We need 300 grips a year for a wafer cassette carried full in one gloved hand, with an opening for the fingers at least 90 mm long and, in its middle, 20 mm high. The grip stands on a flat bar 16 mm wide, whose top is the datum, and two M4 screws come up through it 114 mm apart, reaching 6.3 mm above that face. It must take 270 N straight up without a permanent set, stay at least 2 mm below the wafer tape of a stacked cassette, which hangs 30 mm above the datum, and stand washing and drying at 80 °C.

The tape overhead and the fingers beneath compete for 30 mm. I let the bow rise 27 mm, leaving 3 mm to the tape, and make the crown only 2.5 mm thick, so the opening is 24.5 mm high in the middle and 103 mm long at its widest.

That crown sets the material. Built in at the legs and pulled at its middle, it sees 270 x 103 / 8 = 3,480 N mm. Over a modulus of 14.9 mm³ this gives 233 MPa, just under the 240 MPa yield of 6061-T6, so a pull test must confirm it. A 2 mm crown would pass 340 MPa.

The legs thicken into feet about 16 mm long, tapped 9 mm and drilled 11.5 mm deep, with nearly 3 mm of metal outside the thread.

The bow has one profile through its 15 mm width, so it is milled from plate. The curved edges are rounded 1 mm for the hand, and the surface is clear anodised.

The part in build123d (millimetres):

```python
"""Handle. Origin midway between the feet; the bow rises along y."""

from build123d import *

HEIGHT = 243
FIRST_SHELF = 24
LIP_H = 3.5
DECK = HEIGHT - LIP_H
BAR_T = 8
HIGH_Y = 229.5
HANDLE_L, HANDLE_W, HANDLE_CORNER, CROWN_T = 128, 15, 20, 2.5
GRIP_L, GRIP_CORNER, GRIP_CORNER_Y = 103, 11, 8
TAPE_CLEAR = 3  # from the crown to the lowest wafer's tape in a cassette stacked on the deck
HANDLE_H = DECK + FIRST_SHELF - TAPE_CLEAR - HIGH_Y - BAR_T / 2
GRIP_H = HANDLE_H - CROWN_T
HANDLE_ROUND, HANDLE_SCREWS = 1, 114
THREAD = 4
TAP_DRILL = 3.3
HANDLE_TAP = 9
HANDLE_DRILL = 11.5


def bow(length, height, corner, corner_y=0):
    """Right half of a three-centre arch: its foot, the corner's centre, the point where the arcs meet, and the crown's centre."""
    centre, rise = Vector(length / 2 - corner, corner_y), height - corner_y
    radius = (centre.X**2 + rise**2 - corner**2) / (2 * (rise - corner))
    crown = Vector(0, height - radius)
    foot = Vector(centre.X + (corner**2 - corner_y**2) ** 0.5, 0)
    return foot, centre, crown + (centre - crown).normalized() * radius, crown


OUTER_BOW = (HANDLE_L, HANDLE_H, HANDLE_CORNER)
INNER_BOW = (GRIP_L, GRIP_H, GRIP_CORNER, GRIP_CORNER_Y)

with BuildPart() as handle:
    with BuildSketch():
        for sizes, mode in ((OUTER_BOW, Mode.ADD), (INNER_BOW, Mode.SUBTRACT)):
            foot, _, meet, _ = bow(*sizes)
            with BuildLine():
                crown = ThreePointArc((-meet.X, meet.Y), (0, sizes[1]), meet)
                corner = TangentArc(meet, foot, tangent=crown % 1)
                mirror(corner, Plane.YZ)
                Line(foot, -foot)
            make_face(mode=mode)
    extrude(amount=HANDLE_W / 2, both=True)
    fillet(handle.edges().filter_by(GeomType.CIRCLE), HANDLE_ROUND)
    with Locations(Plane.XZ), GridLocations(HANDLE_SCREWS, 0, 2, 1):
        CounterBoreHole(TAP_DRILL / 2, THREAD / 2, HANDLE_TAP, HANDLE_DRILL)

result = handle.part
```
